Behind a robot's forearm joint, a belt runs in a cast case that is open at the back. The part wanted closes this case and holds a long cable sleeve true to the joint. The datum is the joint's axis; the motor's axis lies 117.2 mm from it, at 0°. Angles run clockwise as seen from behind.

- The case's rim is the outline round two circles, of radius 76 mm at the joint and 54 mm at the motor, with a 0.5 mm gasket.
- M4 threads: three at radius 69 mm, at 80°, 180° and 280°; two at 45 mm from the motor's axis, at ±35°.
- 4 mm dowels: at radius 69 mm and 130°, and 45 mm beyond the motor's axis.
- The sleeve is 44 mm thick and reaches 181 mm into the joint, to a seal. A plastic ring in the seal's bore centres the sleeve's end within 0.1 mm. The sleeve has a 78 mm flange, an O-ring of 2 mm cord, and three M6 posts on a 64 mm circle, the first at 0°.
- IP56 outside. 1,000 a year.

The sleeve decides the accuracy here. Any tilt or offset at the cover shows at a seal nearly 180 mm away, so clearance holes alone won't place it.

I laser cut the cover from 6 mm aluminium plate to the rim's outline, then bore a 44.04 mm pilot for the sleeve. The near dowel gets a reamed hole. The far dowel gets a slot along the line between them, with 1 mm of travel each way, so it only sets the angle and doesn't fight the first. Hole and slot are both placed from the bore. Dowels don't stop tilt, though, because the cover lies on a soft gasket: 0.1 mm more squeeze on one side of its 152 mm round end moves the sleeve by 0.12 mm at the seal. The ring there holds the sleeve's end against that.

Six millimetres gives the M6 posts one diameter of thread, and leaves room for an O-ring seat 1.55 mm deep, which squeezes the 2 mm cord by 22.5%. The posts' threads go right through the cover, outside the O-ring, so the posts are set in thread sealant to keep water out of the case. The five screw holes are 5 mm, loose on M4, since the dowels do the placing. The plate is tumbled, then painted on its outer face and edge only, with the sleeve's 78 mm seat, the dowel hole and the slot masked. A coat of 0.05 mm in the bore would leave 43.94 mm, too small for the sleeve.

The part in CadQuery (millimetres):

```python
"""Belt cover. The origin is on the joint's axis, in the cover's outer face; z points into the case, and x to the motor's axis."""

import math
import cadquery as cq

CENTRE = (0, 0)
LEAD_IN = 0.5  # chamfer on seats and spigots
O_RING_GROOVE = 1.55


def polar(r, angle, about=CENTRE):
    return about[0] + r * math.cos(math.radians(angle)), about[1] + r * math.sin(math.radians(angle))


O_RINGS = {"sleeve": 44}  # bores
J4_SEAL = (44, 60, 7)
J4_BELT = (5, 82, 30, 40)  # HTD pitch, teeth, driver, follower


def pitch_r(pitch, teeth):
    return teeth * pitch / (2 * math.pi)


def belt_span(pitch, teeth, driver, follower):
    free = pitch * (teeth - (driver + follower) / 2)
    return (free + math.sqrt(free**2 - 8 * pitch_r(pitch, follower - driver) ** 2)) / 4


BARREL_D = 158
J4_MOTOR = (belt_span(*J4_BELT), 0)
BARREL_R, MOTOR_R = BARREL_D / 2 - 3, 54
T = 6
BELT_COVER_SCREWS = [*[polar(69, a) for a in (80, 180, 280)], *[polar(45, a, J4_MOTOR) for a in (-35, 35)]]
COVER_DOWELS = [polar(69, 130), polar(45, 0, J4_MOTOR)]
DOWEL_LINE = math.degrees(math.atan2(COVER_DOWELS[1][1] - COVER_DOWELS[0][1], COVER_DOWELS[1][0] - COVER_DOWELS[0][0]))
DOWEL_FIT = 4.02

# the outline: an arc about each axis, joined by their common tangents
tangent = math.degrees(math.acos((BARREL_R - MOTOR_R) / J4_MOTOR[0]))
blank = (
    cq.Workplane("XY")
    .moveTo(*polar(BARREL_R, -tangent))
    .lineTo(*polar(MOTOR_R, -tangent, J4_MOTOR))
    .threePointArc(polar(MOTOR_R, 0, J4_MOTOR), polar(MOTOR_R, tangent, J4_MOTOR))
    .lineTo(*polar(BARREL_R, tangent))
    .threePointArc((-BARREL_R, 0), polar(BARREL_R, -tangent))
    .close()
    .extrude(T)
)

# O-ring seat and sleeve pilot
seat_r = (O_RINGS["sleeve"] + 5) / 2
pilot_r = (J4_SEAL[0] + 0.04) / 2
seats = (
    cq.Workplane("XZ")
    .polyline([
        (0, 0),
        (seat_r, 0),
        (seat_r, O_RING_GROOVE),
        (pilot_r + LEAD_IN, O_RING_GROOVE),
        (pilot_r, O_RING_GROOVE + LEAD_IN),
        (pilot_r, T),
        (0, T),
    ])
    .close()
    .revolve(360, (0, 0, 0), (0, 1, 0))
)

result = (
    blank.cut(seats)
    .faces(">Z").workplane(origin=(0, 0, 0))
    .pushPoints(BELT_COVER_SCREWS).hole(5)
    # sleeve posts
    .polarArray(32, 0, 360, 3).hole(6)
    # the near dowel places the cover, the far one only clocks it
    .pushPoints(COVER_DOWELS[:1]).hole(DOWEL_FIT)
    .pushPoints(COVER_DOWELS[1:]).slot2D(2 + DOWEL_FIT, DOWEL_FIT, DOWEL_LINE).cutThruAll()
)
```
